- Joins a thin capillary to the much wider mouth of an evaporator tube, gas-tight.
- Datum: the evaporator tube's end face.
- Evaporator tube: copper, 7.94 outside, 6.44 bore, straight for at least 12 mm from the end.
- Capillary: copper, 2.0 outside, on the same axis; its tip lies 12 mm inside the tube.
- Both joints are buried in foam for good, so neither can be repaired.
- Runs at about -15 °C; tested at 25 bar.
- 300 a year.

Pinching the wide tube down onto a 2 mm capillary would leave an uneven gap, and this joint can't be reached again. A turned copper bush gives two round, even gaps, and copper brazes to copper without flux.

The spigot is 6.35 mm in diameter and 8 mm long, with 0.09 mm of clearance in the tube. A bore of 2.1 mm takes the capillary with 0.1 mm. A head of 8 mm diameter and 2 mm thickness stops the bush at the tube's end and covers its rim, so the depth needs no measuring.

At 25 bar the pressure pushes with 2.5 × 32.6 mm² = 81 N. The braze round the spigot covers 160 mm², so it sees 0.5 MPa.

The capillary's tip stands 4 mm beyond the bush, which keeps braze out of its bore. All the diameters share one axis, so the part comes off bar in one clamping.

The part in CadQuery (millimetres):

```python
"""Capillary bush."""

import cadquery as cq

LINE_D = 6.35
SOCKET = 8
CAPILLARY_SOCKET = 2.1
BUSH_D, BUSH_HEAD = 8, 2

result = (
    cq.Workplane("XY")
    .circle(BUSH_D / 2)
    .extrude(BUSH_HEAD)
    .faces("<Z")
    .workplane()
    .circle(LINE_D / 2)
    .extrude(SOCKET)
    .faces("<Z")
    .workplane()
    .hole(CAPILLARY_SOCKET)
)
```
